- Leads the outlet valve of a drone's lift-out spray tank into its socket when the tank is dropped in by hand.
- Datum: top of the socket's barrel, z = 0, on its axis.
- The barrel is acetal, 19 mm outside over its top 3 mm, with a mouth 14.9 mm wide. The funnel is joined to it for good and must not leak loose bits into the socket.
- The valve's spigot is 13.7 mm in diameter; its nose tapers to 9.7 mm over 3 mm.
- Catch the spigot when it is 6 mm off centre.
- With the tank at its lowest, the valve's collar comes down to z = 8.3.
- Pesticide, grit, many changes a day.
- 5,000 a year.

Only 8.3 mm of height is free, so the cone has to be short and still wide enough. At 30° to the axis and 8 mm high it opens from 14.7 to 23.9 mm. The spigot's nose has a radius of 4.85 mm, so it is caught up to 12.0 − 4.85 = 7.1 mm off centre. At 20° it would slide more easily, but catch only 5.4 mm.

The throat leaves the spigot 0.5 mm a side. It is also 0.2 mm narrower than the barrel's mouth, so the nose meets no upward-facing step where the parts join.

Acetal is slippery, stands the chemicals and matches the barrel, which lets the two be spin-welded without glue or screws. A 3 mm skirt fits round the barrel's top and centres the funnel for the weld. The round shape suits that spin and a simple injection mould, parted at the mouth.

The weld must not shed bits into the socket. A plain 19.0 mm bore on the 19.0 mm barrel would have no stock to melt, so the flat faces would melt instead. The skirt would shut that melt in on the outside, and it would squeeze out at the throat, where the spigot could break it off. So the skirt's bore is 18.6 mm over its upper 1.8 mm, and the weld runs along its wall; below that it is 19.1 mm, which spins freely on the barrel and centres the funnel within 0.05 mm. A groove in the funnel's underside, from 17.2 to 18.6 mm in diameter and 0.8 mm deep, takes the flash. In section it holds 0.7 × 0.8 = 0.56 mm², against 0.2 × 1.8 = 0.36 mm² of melt, which leaves room for the moulds' tolerances. The spin must stop as the flat inside the groove touches the barrel, so that this flat closes the way to the throat and doesn't melt itself.

CAD program (FreeCAD, mm):

```python
"""Socket funnel. Spin-welded onto the socket's barrel."""

import math

import FreeCAD as App
import Part
from FreeCAD import Vector

SPIGOT_D = 13.7
BARREL_D = 19
FUNNEL_HIGH, FUNNEL_ANGLE = 8, 30  # with the spigot's nose it catches the spigot 6 mm off centre
WELD_STOCK, FLASH_GROOVE = (0.2, 1.8), (0.7, 0.8)  # what melts on the skirt's wall: thick, long; the groove that holds the flash: wide, deep
SKIRT_PLAY = 0.05  # each side, so that the funnel spins freely on the barrel


def lean(depth, angle):
    return abs(depth) * math.tan(math.radians(angle))


def turned(profile):
    """A (radius, z) profile revolved about the z axis."""
    points = [Vector(r, 0, z) for r, z in profile]
    face = Part.Face(Part.makePolygon(points + points[:1]))
    return face.revolve(Vector(0, 0, 0), Vector(0, 0, 1), 360)


FUNNEL_THROAT = SPIGOT_D / 2 + 0.5
FUNNEL_MOUTH = FUNNEL_THROAT + lean(FUNNEL_HIGH, FUNNEL_ANGLE)

seat = BARREL_D / 2
(melt, long), (wide, deep) = WELD_STOCK, FLASH_GROOVE
wall, guide = seat - melt, seat + SKIRT_PLAY  # the skirt's bore: welded above, centring below
funnel = turned([
    (FUNNEL_THROAT, 0),
    (wall - wide, 0),
    (wall - wide, deep),
    (wall, deep),
    (wall, -long),
    (guide, -long),
    (guide, -2.6),
    (seat + 0.3, -3),
    (seat + 1.6, -3),
    (seat + 1.8, 3),
    (FUNNEL_MOUTH + 1.4, FUNNEL_HIGH - 0.8),
    (FUNNEL_MOUTH + 1.4, FUNNEL_HIGH),
    (FUNNEL_MOUTH, FUNNEL_HIGH),
])

result = funnel
Part.show(result)
```
